A stone router reuses its cutting water, which settles in a tank under the trough floor. Design the tank's body. Flat end plates and one dividing plate, cut to suit its inside, will be welded in by others.
- It hangs from the underside of the floor plate, 297 mm above the ground, under an opening 1,050 mm across the machine and 250 mm along it.
- Two cross-bearers beside it leave 280 mm free between them.
- It holds at least 40 litres when brimful.
- Two drain sockets, 38 mm outside and 26.4 mm bore, are welded below it, 260 mm to each side of its middle. With their plugs they reach 38 mm down, and 70 mm must remain above the ground.
- Slurry is scraped out by hand.
- 150 a year.

Ground clearance allows a depth of 297 - 38 - 70 = 189 mm. The tank takes 180 mm of it.

The body is one 3 mm S235 sheet, laser-cut and folded twice into a channel. Two bends replace two long welds at the bottom, where a leak would be hardest to reach, and their 3 mm inner radius scrapes clean. The channel is 256 mm wide outside, so its inside matches the 250 mm opening and 12 mm stays free to each bearer. It is 1,056 mm long, which lets 3 mm end plates stand inside it and leave 1,050 mm between them.

Brimful it holds 1.05 x 0.25 x 0.177 m³, about 46 litres. Two 28 mm holes lie over the drain sockets, slightly larger than their bores, so no rim holds water back.

The model, in build123d:

```python
"""Tank. The origin is the middle of its underside, 180 below the floor plate; x runs across the machine and z points up."""

from build123d import *

SHEET, SHEET_R = 2, 2  # defaults of folded(): thickness and inner bend radius; the tank uses FLOOR_T and TANK_R instead
FLOOR_T = 3
TANK_L = 1050
TANK_W = 256
TANK_H = 180
TANK_R = 3
DRAIN_X = 260
DRAIN_HOLE = 28


def inset(points, t):
    """The line that runs t to the left of the line through these points."""
    corners = [Vector(*point) for point in points]
    lefts = [Vector(a.Y - b.Y, b.X - a.X).normalized() for a, b in zip(corners, corners[1:])]
    moved = [corner + (a + b) * (t / (1 + a.dot(b))) for corner, a, b in zip(corners, lefts[:1] + lefts, lefts + lefts[-1:])]
    return [(corner.X, corner.Y) for corner in moved]


def outline(points, radii=()):
    """A face through the points; radii lists (point, radius) for the corners that are round."""
    turn = sum(a[0] * b[1] - a[1] * b[0] for a, b in zip(points, points[1:] + points[:1]))
    with BuildSketch() as face:
        Polygon(*(points if turn > 0 else points[::-1]), align=None)
        for point, radius in radii:
            fillet(face.vertices().sort_by_distance((*point, 0))[0], radius)
    return face.sketch


def bend_radii(points, t, r):
    """Radii of the bends of a sheet that lies left of the line: along the line, and along its other face."""
    lefts = [(b[0] - a[0]) * (c[1] - b[1]) > (b[1] - a[1]) * (c[0] - b[0]) for a, b, c in zip(points, points[1:], points[2:])]
    return [(p, r + t * left) for p, left in zip(points[1:], lefts)], [(p, r + t * (not left)) for p, left in zip(inset(points, t)[1:], lefts)]


def folded(points, t=SHEET, r=SHEET_R):
    """The section of a folded sheet that lies to the left of the line through these points."""
    near, far = bend_radii(points, t, r)
    return outline(points + inset(points, t)[::-1], near + far)


def tank_line(height):
    return [(-TANK_W / 2, height), (-TANK_W / 2, 0), (TANK_W / 2, 0), (TANK_W / 2, height)]


with BuildPart() as tank:
    extrude(Plane.YZ * folded(tank_line(TANK_H), FLOOR_T, TANK_R), amount=TANK_L / 2 + FLOOR_T, both=True)
    with GridLocations(2 * DRAIN_X, 1, 2, 1):
        Hole(DRAIN_HOLE / 2)

result = tank.part
```
